Two flat aluminium frame plates in a drone must stay parallel, 44 mm apart between their inner faces, near the middle of each side, where no other part joins them. At each such point an M4 x 10 screw comes through the 2 mm lower plate and another through the 1.5 mm upper plate, on one line. The plates' rim is only 12 mm wide there, and the screw stands 5 mm from its inner edge. The upper plate carries under 1 kg of electronics, so at 3 g in a hard landing all these pieces together see less than 30 N besides the screws' clamping. The space is dry but vibrates. 240 are needed each year.

Length is what matters here: the plates are clamped elsewhere at the same 44 mm, and a wrong length would bend their rims. So the bar is sawn and both ends are faced on the lathe.

The rim limits the diameter to 10 mm, since the nearer edge is 5 mm from the screw. I take 8 mm round bar in 6061-T6, which keeps 1 mm inside that edge and leaves 2 mm of wall round the M4 threads.

Each end is tapped 12 mm deep; the screws enter 8 and 8.5 mm. The tap drills end well apart, so the middle stays solid. A 0.4 mm chamfer takes the burr off both ends, so they sit flat.

The part in FreeCAD (millimetres):

```python
"""Spacer."""

import FreeCAD as App
import Part
from FreeCAD import Vector

CRADLE_H = 22
POST_D = 8
PITCH = {2.5: 0.45, 3: 0.5, 4: 0.7, 5: 0.8}
UP = Vector(0, 0, 1)
DOWN = Vector(0, 0, -1)


def tapped(at, direction, d, depth):
    """A blind tapped hole from the place given: the thread, and three pitches of tap drill with its point."""
    core = d - PITCH[d]
    drilled = depth + 3 * PITCH[d]
    thread = Part.makeCylinder(d / 2, depth, at, direction)
    drill = Part.makeCylinder(core / 2, drilled, at, direction)
    point = Part.makeCone(core / 2, 0, 0.3 * core, at + direction * drilled, direction)
    return thread.multiFuse([drill, point]).removeSplitter()


POST_THREAD = 12
length = 2 * CRADLE_H

piece = Part.makeCylinder(POST_D / 2, length)
piece = piece.makeChamfer(0.4, [e for e in piece.Edges if isinstance(e.Curve, Part.Circle)])
piece = piece.cut(tapped(Vector(0, 0, length), DOWN, 4, POST_THREAD))
piece = piece.cut(tapped(Vector(0, 0, 0), UP, 4, POST_THREAD))

result = piece.removeSplitter()
Part.show(result)
```
